Two copper bus bars in a drone's nose carry 51.8 V and up to 400 A. Crew members reach past them when they change batteries, so they need a guard that can be fitted after the cables.

Datum: centre of the bars' base on its tray; X left, Y aft, Z up, in mm.
- Base: 116 x 50, with a barrier 33.5 high along its middle.
- Bars: along X at Y ±13. Studs end at Z 24.
- Leads: up to 8 in diameter, stacked up to Z 32.2, leave each bar at both ends along X.
- Tray threads: M4 at (18, 33) and (-18, -33).
- Ahead, a battery 40 wide ends at Y -43, and its 14 mm wide lug at Y -31. Behind, the tray ends at Y 41.
- No finger (12 mm) may touch metal.
- 100 a year; no mould.

This is a small insulating box with slots and lugs, wanted 100 times a year. Sintered PA12 gives that shape without a tool and does not conduct.

The box is 120 x 54 x 36 outside. Inside, it clears the base by 0.4 all round. Its 34 mm of height leaves 0.5 above the barrier and 10 above the studs. The side walls are 1.6 thick and the top 2.

Each end has two slots, one in line with each bar. They are 9 wide, so an 8 mm lead passes and a 12 mm finger does not. They are open at the bottom and reach Z 33, so the cover drops over leads that are already bolted down.

Two lugs, 2 thick with 4.5 mm holes, meet the tray's threads. They stand at opposite sides, 18 off centre, and the front one passes beside the battery's lug.

The model, in build123d:

```python
"""Bus cover. The leads leave by slots that no finger enters.

Y runs aft from the drone's nose here, so the brief's datum lies at Y = 216 (BUS_Y). X and Z are the brief's.
"""

from build123d import *

SIDES = (1, -1)  # signs that place the two bars and the two lugs
CLEAR = {2: 2.4, 3: 3.4, 4: 4.5, 5: 5.5, 6: 6.6}  # clearance holes, ISO 273 medium
BAR_PITCH = 26
BUS_Y = 216
BUS_BASE = (116, 50, 8)
BUS_WALL = 2
BUS_HEIGHT = 36
BAR_Y = [BUS_Y - s * BAR_PITCH / 2 for s in SIDES]
EAR, EAR_THICK = 6, 2


def circles(diameter, points):
    with BuildSketch() as sketch:
        with Locations(*points):
            Circle(diameter / 2)
    return sketch.sketch


def window(x0, x1, y0, y1, radius=0.0):
    with BuildSketch() as sketch:
        with Locations(((x0 + x1) / 2, (y0 + y1) / 2)):
            Rectangle(abs(x1 - x0), abs(y1 - y0))
        if radius:
            fillet(sketch.vertices(), radius)
    return sketch.sketch


def opening(size, x=0.0, y=0.0, radius=0.0, play=0.0):
    return window(x - size[0] / 2 - play, x + size[0] / 2 + play, y - size[1] / 2 - play, y + size[1] / 2 + play, radius)


def prism(sketch, start, end, plane=Plane.XY):
    """A sketch laid on a plane and drawn out between two heights."""
    with BuildPart() as part:
        extrude(plane.offset(start) * sketch, end - start, dir=plane.z_dir)
    return part.part


BUS_EARS = [(s * 18, BUS_Y + s * (BUS_BASE[1] / 2 + BUS_WALL + EAR)) for s in SIDES]

with BuildPart() as cover:
    add(prism(opening(BUS_BASE, 0, BUS_Y, 5, BUS_WALL), 0, BUS_HEIGHT))
    fillet(cover.edges().group_by(Axis.Z)[-1], 2)
    add([prism(opening((14, 2 * EAR + 2), *at, 1), 0, EAR_THICK) for at in BUS_EARS])
    add(prism(opening(BUS_BASE, 0, BUS_Y, 3, 0.4), 0, BUS_HEIGHT - BUS_WALL), mode=Mode.SUBTRACT)
    for y in BAR_Y:
        add(prism(opening((2 * BUS_BASE[0], 9), 0, y), 0, BUS_HEIGHT - BUS_WALL - 1), mode=Mode.SUBTRACT)
    add(prism(circles(CLEAR[4], BUS_EARS), 0, EAR_THICK), mode=Mode.SUBTRACT)

result = cover.part
```
